- The visible end of a plastic control knob on a bench instrument. It covers the shaft's open bore and shows at a glance where the knob points.
- The knob's top has a shoulder 29 across. From it rises a round neck 26.8 across and 1.1 high, with the shaft's end flush in its middle.
- The scale that it points to lies around the knob at radius 18.
- It is touched all day with gloves and wiped with 70% ethanol, so nothing printed on it would last. It should look like metal.
- No load beyond a finger's push. 2,000 are needed a year.

A solid aluminium disc gives the metal look, and a pointer cut into it cannot wear off like print. At 2,000 a year it is turned from 6061 bar, and the pointer is milled afterwards.

The disc is 29 mm across, flush with the knob's shoulder, and 2.5 mm high. A recess 27 mm across and 1.1 mm deep fits over the neck. It centres the cap, hides the joint and leaves a top 1.4 mm thick with a 1 mm rim. Because the recess is round, the cap can be bonded at any angle; the pointer is set to the shaft's position when the knob is pushed on.

The pointer is a groove 1 mm wide and 0.3 mm deep, from radius 3.5 to 13, so it ends just short of the edge and points outward at the scale. A 0.6 mm chamfer takes the sharpness off the rim.

The part in FreeCAD (millimetres):

```python
"""Knob cap."""

import FreeCAD as App
import Part
from FreeCAD import Vector

KNOB_CAP_D, KNOB_CAP_H, KNOB_CAP_T, KNOB_CAP_CHAMFER, KNOB_NECK_D, POINTER_LINE = 29, 2.5, 1.4, 0.6, 27, (4, 12.5)
POINTER_W, GROOVE_DEPTH = 1, 0.3

cap = Part.makeCylinder(KNOB_CAP_D / 2, KNOB_CAP_H, Vector(0, 0, -KNOB_CAP_H))
top_edges = [e for e in cap.Edges if abs(e.CenterOfMass.z) < 1e-6]
cap = cap.makeChamfer(KNOB_CAP_CHAMFER, top_edges)
neck = Part.makeCylinder(KNOB_NECK_D / 2, KNOB_CAP_H, Vector(0, 0, -KNOB_CAP_T - KNOB_CAP_H))
cap = cap.cut(neck)

x0, x1 = POINTER_LINE
r = POINTER_W / 2
slot = Part.Wire([
    Part.LineSegment(Vector(x0, -r, 0), Vector(x1, -r, 0)).toShape(),
    Part.Arc(Vector(x1, -r, 0), Vector(x1 + r, 0, 0), Vector(x1, r, 0)).toShape(),
    Part.LineSegment(Vector(x1, r, 0), Vector(x0, r, 0)).toShape(),
    Part.Arc(Vector(x0, r, 0), Vector(x0 - r, 0, 0), Vector(x0, -r, 0)).toShape(),
])
groove = Part.Face(slot).extrude(Vector(0, 0, -GROOVE_DEPTH))
cap = cap.cut(groove)

result = cap
Part.show(result)
```
